A hand-pushed overhead trolley needs 1,920 small wheels a year to run quietly and without grease inside an aluminium track. Each goes on a sealed ball bearing, 26 outside and 8 wide, whose inner face is 9.5 from the trolley plate's mid-plane and whose centre is 22 above the tread; a 13.4 mm circlip sits just outside the bearing. The wheel carries up to 300 N, has room from 7 to 22.5 from that mid-plane and 45 mm of height, and must stay on its bearing for years.

Acetal runs quietly and dry on aluminium, and it gives enough to snap over a bearing. The wheel is turned, with tread and bearing seat in one chucking so that they run true to each other.

It is 44 mm across, from the 22 mm axle height, which leaves 1 mm under the track's roof. At 12 wide it stays 2 mm off the wall.

The seat is 25.91 mm, a 0.09 mm press on the bearing. Plastic creeps and the press will ease, so a barb of 25.3 mm at the inner edge grips behind the bearing, 0.35 mm deep all round. On the outer side a 3 mm lip bears on the bearing's face. Its 20 mm eye clears the circlip and lets pliers in. Both tread edges have 1 mm chamfers.

The part in CadQuery (millimetres):

```python
"""Wheel. The barb keeps it on its bearing when warmth or creep has eased the fit.

z = 0 is the wheel's inner face, 8.5 from the trolley plate's mid-plane, and z points away from the plate.
"""

import cadquery as cq

LEAD = 0.5  # lead-in on bores, spigots and shaft ends

WHEEL_D = 44
WHEEL_W = 12
WHEEL_SEAT = 25.91
WHEEL_BARB = 25.3
WHEEL_SEAT_L = 9
WHEEL_EYE = 20
B6000 = (10, 26, 8)

barb = WHEEL_SEAT_L - B6000[2]

result = (
    cq.Workplane("XZ")
    .polyline([
        (WHEEL_BARB / 2, LEAD),
        (WHEEL_BARB / 2 + LEAD, 0),
        (WHEEL_D / 2 - 1, 0),
        (WHEEL_D / 2, 1),
        (WHEEL_D / 2, WHEEL_W - 1),
        (WHEEL_D / 2 - 1, WHEEL_W),
        (WHEEL_EYE / 2, WHEEL_W),
        (WHEEL_EYE / 2, WHEEL_SEAT_L),
        (WHEEL_SEAT / 2, WHEEL_SEAT_L),
        (WHEEL_SEAT / 2, barb),
        (WHEEL_BARB / 2, barb),
    ])
    .close()
    .revolve(360, (0, 0, 0), (0, 1, 0))
)
```
